With the lid off a sputtering supply, this guard keeps hands away from parts at up to 2.2 kV. Whoever services it must still be able to read the range setting underneath. Datum: x from the case's centreline, y from its front edge; mm.

- It rests on four posts with M5 threads, at x -93 and 180, y 150 and 455.
- The lid's underside is 9.5 above the posts' tops; M5 screw heads take 3.7 of that.
- It goes in from above, between wall flanges 391.8 apart, the front panel at y 8.5 and a lip at y 554.
- A striker on the lid, 8 across, passes down through it at (-45, 250); the lid may sit 1 mm off.
- A hand leaning on the front edge with 50 N must not push it down 37 mm, where the circuits are.
- 0 to 40 °C room; 300 a year.

It has to insulate and be seen through, so it is clear acrylic, laser-cut from 4 mm sheet with 6 mm corner radii. Sheet and screw heads take 7.7 mm, which leaves 1.8 mm under the lid.

At 388 × 541 mm it drops between the wall flanges with 1.9 mm at each side. Its middle is at y 281, which leaves 2 mm at the front and 2.5 mm at the rear, too little for a finger. A 504 mm sheet with its middle at y 278 leaves 17.5 mm at the front and 24 mm at the rear, and that is not safe: fingers pass at the front, a flat hand slips through at the rear, and either can reach the high voltage.

The front edge overhangs the posts by 139.5 mm. With 50 N spread along it, and the 305 mm between the posts bending too, it would sink 50 × 139.5² × (305 + 139.5) / (3 × 3,000 × 2,070) = 23 mm on the posts alone. That is less than 37 mm, but its left front corner lies over the lamp board on the front panel, only 5 mm below. The front panel's designer is therefore asked for two pegs to carry this edge, at x -150 and 150: 5 mm across, standing 10 mm out from the panel's back, with their tops 0.5 mm under the sheet. A push on the left front corner, 172 mm from its post, bends the sheet further and has to be tested with the pegs in, against the 5 mm.

The post holes are 6.6 mm for M5 screws, because acrylic grows more than the metal below it and cracks when held tight at a hole's edge. The striker's hole is 12 mm, 2 mm clear all round. The lid may sit 1 mm off and the sheet can shift 0.8 mm on its screws, which leaves 0.2 mm. In an 11 mm hole the striker can catch the edge by 0.3 mm.

CAD program (CadQuery, mm):

```python
"""Safety shield. The origin is the middle of its underside, on the case's centreline and 281 mm behind the case's front edge."""

import cadquery as cq

CLEAR = {3: 3.4, 4: 4.5, 5: 5.5, 6: 6.6}
POST_XS = (-93, 180)
POST_YS = (150, 455)
SHIELD_SIZE = (388, 541)
SHIELD_Y = 281
SHIELD_T = 4
STRIKER_AT = (-45, 250)
STRIKER_HOLE = 12


def shift(points, dx, dy):
    return [(x + dx, y + dy) for x, y in points]


POSTS = [(x, y) for y in POST_YS for x in POST_XS]


def plate(size, t, radius, *holes):
    """A flat piece with round corners; each set of holes is a diameter and its places."""
    flat = (
        cq.Workplane("XY")
        .box(*size, t, centered=(True, True, False))
        .edges("|Z")
        .fillet(radius)
    )
    for d, places in holes:
        cutters = cq.Workplane("XY").pushPoints(places).circle(d / 2).extrude(t)
        flat = flat.cut(cutters)
    return flat


result = plate(SHIELD_SIZE, SHIELD_T, 6, (CLEAR[6], shift(POSTS, 0, -SHIELD_Y)), (STRIKER_HOLE, shift([STRIKER_AT], 0, -SHIELD_Y)))
```
